- Closes the foot of a forklift's central lift cylinder and lets the oil in.
- Barrel: steel tube, 70 inside and 80 outside, joined so that it holds 18 MPa.
- It stands on a shelf 30 thick and is held by one M12 screw, 45 long, from below on the cylinder's axis.
- A hose-burst valve enters from the rear, square to the axis and 43 above the shelf. Thread M16 x 1.5, 12 long; sealing collar 26 in diameter.
- The piston comes down flat on this part. Its seal begins 10 above its lower face and must not touch the joint with the barrel.
- At the top of the stroke the full oil force pulls on that joint.
- 30 a year.

All features lie on or across one axis, so the base is turned from S355 bar, which welds well to the tube. The body is 80 mm in diameter and 63 high. A plug of 69.8 rises 7 mm into the barrel: it centres the tube for welding, and keeps the seal 17 mm above the joint.

A 4 mm bevel takes the butt weld. The oil pulls with 18 MPa × 3,848 mm² = 69 kN, about 73 MPa in the weld.

The side port has a 28 mm spot face, cut 4 mm deep so that the valve's collar seals on a full flat. Its bore meets a 12 mm oil way that comes out under the piston.

The spot face reaches 57 mm above the foot, and this sets the body's height. On a body of 60 mm the bevel would start at 56, and the spot face would bite 1 mm into the weld that carries the 69 kN. At 63 mm the bevel starts at 59, 2 mm above the spot face. The piston lands 70 mm above the shelf, as it would on a 60 mm body with a 10 mm plug. The barrel's designer is asked to take 3 mm off the barrel's foot, so that its upper end stays where it is.

The M12 hole in the foot ends about 10 mm below the port, so the screw can't open a leak.

The model, in build123d:

```python
"""Free base."""

import math
from build123d import *

FREE_CYLINDER = dict(inside=70, tube=80, rod=50, thread=76, sleeve=86)
BASE_H = 63  # starts the weld bevel 2 above the spot face
BASE_PLUG = 7
PORT_Z = 43
OIL_WAY = 12
SPOT_FACE = (28, 4)
WELD_BEVEL = 4
PITCH = {3: 0.5, 4: 0.7, 5: 0.8, 6: 1, 8: 1.25, 10: 1.5, 12: 1.75, 16: 2, 20: 2.5}
CORE = {3: 2.5, 4: 3.3, 5: 4.2, 6: 5, 8: 6.8, 10: 8.5, 12: 10.2, 16: 14}
CUT = Mode.SUBTRACT
BACK = (0, 1, 0)
DOWN = (0, 0, -1)
ON_BASE = (Align.CENTER, Align.CENTER, Align.MIN)


def outline(*corners, mode=Mode.ADD):
    """A polygon in the open sketch; a corner with a third number is rounded to that radius."""
    face = Face(Wire.make_polygon([c[:2] for c in corners]))
    for x, y, radius in (c for c in corners if len(c) == 3):
        face = face.fillet_2d(radius, [face.vertices().sort_by_distance((x, y, 0))[0]])
    add(face if face.normal_at().Z > 0 else -face, mode=mode)


def barrel(d, z0, z1, points=((0, 0),), mode=Mode.ADD):
    with Locations(*[(x, y, z0) for x, y in points]):
        Cylinder(d / 2, z1 - z0, align=ON_BASE, mode=mode)


def bore(d, depth, points, way):
    """Holes into the face that looks along way."""
    with Locations(*facing(points, way)):
        Cylinder(d / 2, depth, align=(Align.CENTER, Align.CENTER, Align.MAX), mode=CUT)


def tapped(m, depth, points, way):
    """Blind threads, drilled three pitches deeper."""
    bore(m, depth, points, way)
    bore(CORE[m], depth + math.ceil(3 * PITCH[m]), points, way)


def facing(points, way):
    """Places whose Z points along way."""
    return [Plane(origin=p, z_dir=way).location for p in points]


def turned(*profile):
    """A body of revolution about Z in the open part, from (diameter, z) corners; a third number rounds a corner."""
    with BuildSketch(Plane.XZ) as section:
        outline(*[(d / 2, *rest) for d, *rest in profile])
    revolve(section.sketch, Axis.Z)


def base_blank(inside, tube, **_):
    top = BASE_H + BASE_PLUG
    with BuildPart() as p:
        turned((0, 0), (tube - 2, 0), (tube, 1), (tube, BASE_H - WELD_BEVEL), (tube - 2 * WELD_BEVEL, BASE_H), (inside - 0.2, BASE_H), (inside - 0.2, top - 1), (inside - 2.2, top), (0, top))
        tapped(12, 20, [(0, 0, 0)], DOWN)
    return p.part


def cylinder_base(inside, tube, **_):
    blank = base_blank(inside, tube)
    with BuildPart() as p:
        add(blank)
        barrel(OIL_WAY, PORT_Z, BASE_H + BASE_PLUG, mode=CUT)
        bore(*SPOT_FACE, [(0, tube / 2, PORT_Z)], BACK)
        bore(16, 15, [(0, tube / 2 - SPOT_FACE[1], PORT_Z)], BACK)  # ISO 9974 port M16 x 1.5
        bore(14.5, tube / 2 + 7, [(0, tube / 2, PORT_Z)], BACK)
    return p.part


result = cylinder_base(**FREE_CYLINDER)
```
